- Sprung catch that holds a drone's folding arm in its open and its folded place. It rides in the arm and drops into grooves in the body's lug.
- 400,000 a year, fitted by hand. It must stay on its spring while the arm lies loose, and must not go in the wrong way round.
- Datum: hinge axis and the arm's underside. The lug is 0.2 mm below; its grooves, cut to suit this part, may be 0.8 mm deep.
- The catch sits 5.6 mm from the axis, 15° off the arm's centreline.
- Spring: 3.6 mm outside, 2.2 mm inside, 33 N at 8 mm length; its upper end is 12 mm up.
- Room: outside a hinge sleeve of 3.6 mm radius, and within 4.8 mm of the arm's centreline.
- Holding torque 0.12 to 0.18 N m, greased; allow 9° for friction.

Torque fixes the flank angle. At 30° the arm lets go at 33 N × tan(30° + 9°) × 5.6 mm = 0.15 N m, the middle of the range.

The wedge reaches 0.6 mm into the groove and bears on one flank, 1.2 × 3.7 mm. That is about 9 MPa, which greased acetal can slide under; it is injection moulded.

Its sides and flanks fan out from the hinge axis, from 2.7 mm wide at the inner end to 5.3 mm at the outer. A flank therefore bears along its whole length as the arm turns, where a parallel wedge would ride on one corner. The same fan shape lets it into its pocket only one way round.

The top is 4 mm above the arm's underside, which leaves the spring its 8 mm. A pip of 2.25 mm grips the 2.2 mm bore of the spring and keeps the two together.

The model, in FreeCAD:

```python
"""Arm detent. Drawn about the hinge; it fits its pocket one way round only."""

import math
import FreeCAD as App
import Part
from FreeCAD import Vector

ARM_PLAY = 0.2
FLANK = 30
DETENT_DEPTH = 0.6
DETENT_R = 5.6
WEDGE_L = 3.7
WEDGE_W = 4
ARM_WEDGE_TIP = 1
ARM_WEDGE_SEAT = 4
PIP_D, PIP_H = 2.25, 1.5  # the spring is pushed onto a pip at each end, which keeps it and the wedge in a loose arm


def tan(degrees):
    return math.tan(math.radians(degrees))


def outline(plan, z=0.0, inset=0.0):
    """The wire of a convex anticlockwise plan with rounded corners, drawn in by inset."""
    points, runs = [Vector(x, y, z) for x, y, _ in plan], []
    for k, p in enumerate(points):
        a = (p - points[k - 1]).normalize()
        b = (points[(k + 1) % len(plan)] - p).normalize()
        turn = a.getAngle(b)
        inward = Vector(-a.y - b.y, a.x + b.x, 0).normalize()
        p = p + inward * (inset / math.cos(turn / 2))
        r = max(plan[k][2] - inset, 0.2)
        reach = r * math.tan(turn / 2)
        runs.append((p - a * reach, p + inward * (r * (1 / math.cos(turn / 2) - 1)), p + b * reach))
    edges = []
    for k, (start, middle, end) in enumerate(runs):
        edges.append(Part.Arc(start, middle, end).toShape())
        edges.append(Part.LineSegment(end, runs[(k + 1) % len(runs)][0]).toShape())
    return Part.Wire(edges)


def prism(plan, z0, z1, draft):
    """The plan extruded from z0 to z1, narrowing by the draft."""
    if not draft:
        return Part.Face(outline(plan, z0)).extrude(Vector(0, 0, z1 - z0))
    return Part.makeLoft([outline(plan, z0), outline(plan, z1, (z1 - z0) * tan(draft))], True, True)


def arm_wedge(profile, grow=0.0):
    """A profile of (way round the hinge, z), fanned out from the hinge's axis, so that a flank bears on its whole length as the arm turns."""
    ends = (DETENT_R - WEDGE_L / 2 - grow, DETENT_R + WEDGE_L / 2 + grow)
    wires = []
    for r in ends:
        points = [Vector(r, v * r / DETENT_R, z) for v, z in profile]
        wires.append(Part.makePolygon(points + points[:1]))
    return Part.makeLoft(wires, True, True)


def vee(tip, low, high):
    """The profile of a wedge with a flat tip."""
    half = tip / 2 + (high - low) / tan(FLANK)
    return [(-tip / 2, low), (tip / 2, low), (half, high), (-half, high)]


ARM_WEDGE_PLAN = [(DETENT_R + a * WEDGE_L / 2, b * WEDGE_W / 2 * (1 + a * WEDGE_L / 2 / DETENT_R), 0.4) for a, b in ((-1, -1), (1, -1), (1, 1), (-1, 1))]
ARM_WEDGE_Z = -ARM_PLAY - DETENT_DEPTH


def pip(at, z):
    x, y = at
    post = Part.makeCone(PIP_D / 2, PIP_D / 2 - 0.02, PIP_H - 0.4 + 0.1, Vector(x, y, z - 0.1))
    nose = Part.makeCone(PIP_D / 2 - 0.02, PIP_D / 2 - 0.3, 0.4, Vector(x, y, z + PIP_H - 0.4))
    return post.fuse(nose)


def shoulder(tip, z, wide=WEDGE_W):
    """Where the flanks of a wedge end."""
    return z + (wide - tip) / 2 * tan(FLANK)


top = shoulder(ARM_WEDGE_TIP, ARM_WEDGE_Z)
wedge = prism(ARM_WEDGE_PLAN, ARM_WEDGE_Z, top, draft=0)
wedge = wedge.common(arm_wedge(vee(ARM_WEDGE_TIP, ARM_WEDGE_Z, top + 0.2), grow=0.2))
wedge = wedge.fuse(prism(ARM_WEDGE_PLAN, top, ARM_WEDGE_SEAT, 0.55))
wedge = wedge.fuse(pip((DETENT_R, 0), ARM_WEDGE_SEAT))

result = wedge.removeSplitter()
Part.show(result)
```
